A winch sits on the lifting arm of an outdoor robot. Its gearmotor needs a shield against branches and knocks from below and behind. 40 a year.

Positions are from the winch's axis, with the arm folded back, and across the robot from the inner face of the steel arm plate that carries the gearmotor.
- The gearmotor is up to 104 mm across and reaches 129 mm from the plate.
- The line drum, 140 mm across, begins at 131 mm. The line must run free.
- The plate's edge is an 86 mm radius about the axis. Below, it runs on forward as a tangent that falls at 22°.
- The guard can be held by this plate only.
- The gearmotor goes in after the guard is welded on. It slides in from behind, along a line that falls forward at 26°.
- A push of 100 N anywhere must not bend it.

Held on one side only, the guard is a shelf that stands out from the arm plate. It is 3 mm S235, laser cut and folded once by about 29°, and welded to the steel plate along its edge.

The long leg, 135 mm, runs below the gearmotor nearly parallel to the plate's lower edge. The short one, 37 mm, turns up behind. Both stay inside the plate's outline, so there is room for the weld, and both clear the gearmotor by more than 20 mm.

The short leg stops 30 mm below the axis, so that the gearmotor slides in past it with 5 mm to spare. Alone, it would leave the upper 82 mm of the gearmotor's 104 open to a knock from straight behind. A second 3 mm plate of S235, folded once by about 46°, therefore runs on from there to 52 mm above the axis. Its foot lies on the back of the short leg, where three M5 × 10 button screws hold it. They go in from behind, with thread lock, once the gearmotor is in. Their threads are in the short leg, so the arm plate needs no holes. The second plate stays inside the arm plate's outline and clears the gearmotor by 19 mm. It begins 5 mm from the arm plate, to miss the short leg's weld.

This second plate is a piece of its own, so the model below has only the three threads for it. Its designer is asked for a plate 104 mm wide, with a foot of 30 mm and an upper leg of 80 mm, measured inside the fold, and an inner bend radius of 4 mm. The foot has three 5.5 mm holes, 37 mm apart and 11 mm from its lower edge, with the middle one at half the width. Until this plate is on, the gearmotor stays open behind.

The guard stands out 109 mm, as the second plate does too, and ends 22 mm short of the drum, which leaves the line free. The last 20 mm of the gearmotor stay uncovered for that.

With 100 N at the free edge the root carries 10.9 N m. The long leg alone, 135 × 3²/6 = 203 mm³, takes that at 54 MPa, and the fold stiffens it further.

A push of 100 N on the second plate's upper edge acts 82 mm above the short leg's top, which makes 8.2 N m. At a corner about 82 mm of the plate's width take it, 82 × 3²/6 = 123 mm³, at 67 MPa. The screws sit 15 mm below that top and hold with 550 N, which is little even for one M5. The fold lies 112 mm below the push and gets 11.2 N m. That bends the short leg, 109 × 3²/6 = 164 mm³, at 68 MPa, and twists both legs, 172 × 3²/3 = 516 mm³, at 22 MPa. The steel yields at 235 MPa.

The model, in CadQuery:

```python
"""Winch guard: a welded shelf, with threads for a back plate that is a piece of its own and goes on after the gearmotor.

x runs to the right from the robot's middle, so the arm plate's inner face lies at x = -86; y runs forward and z up from the winch's axis.
"""

from math import atan2, cos, degrees, radians, sin
import cadquery as cq


def polar(length, angle, start=(0, 0)):
    return (start[0] + length * cos(radians(angle)), start[1] + length * sin(radians(angle)))


def heading(a, b):
    return degrees(atan2(b[1] - a[1], b[0] - a[0]))


PLATE_X = {1: 130, -1: 86}
DRUM_X = 45

WINCH_L = PLATE_X[-1] + DRUM_X - 2
LENGTH = WINCH_L - 20
LEG_BACK = cq.Plane(origin=(0, -66.2, -42), xDir=(1, 0, 0), normal=(0, -30, -22))  # on the short leg's outer face, 15 below its top
SCREW_XS = (-66, -29, 8)

# the sheet lies t thick to the left of the line top-bend-front, with inner bend radius r
top, bend, front = (-75, -30), (-53, -60), (70, -116)
t, r = 3, 4
leg, shelf = heading(top, bend), heading(bend, front)
inner_bend = polar(t / cos(radians((shelf - leg) / 2)), (leg + shelf) / 2 + 90, bend)
middle = -PLATE_X[-1] + LENGTH / 2

guard = (
    cq.Workplane("YZ", origin=(-PLATE_X[-1], 0, 0))
    .polyline([top, bend, front, polar(t, shelf + 90, front), inner_bend, polar(t, leg + 90, top)])
    .close()
    .extrude(LENGTH)
    .edges(cq.selectors.NearestToPointSelector((middle, *bend)))
    .fillet(r + t)
    .edges(cq.selectors.NearestToPointSelector((middle, *inner_bend)))
    .fillet(r)
)

# tapped M5, for the back plate
screws = cq.Workplane(LEG_BACK).pushPoints([(x, 0) for x in SCREW_XS]).circle(5 / 2).extrude(8 / 2, both=True)

result = guard.cut(screws)
```
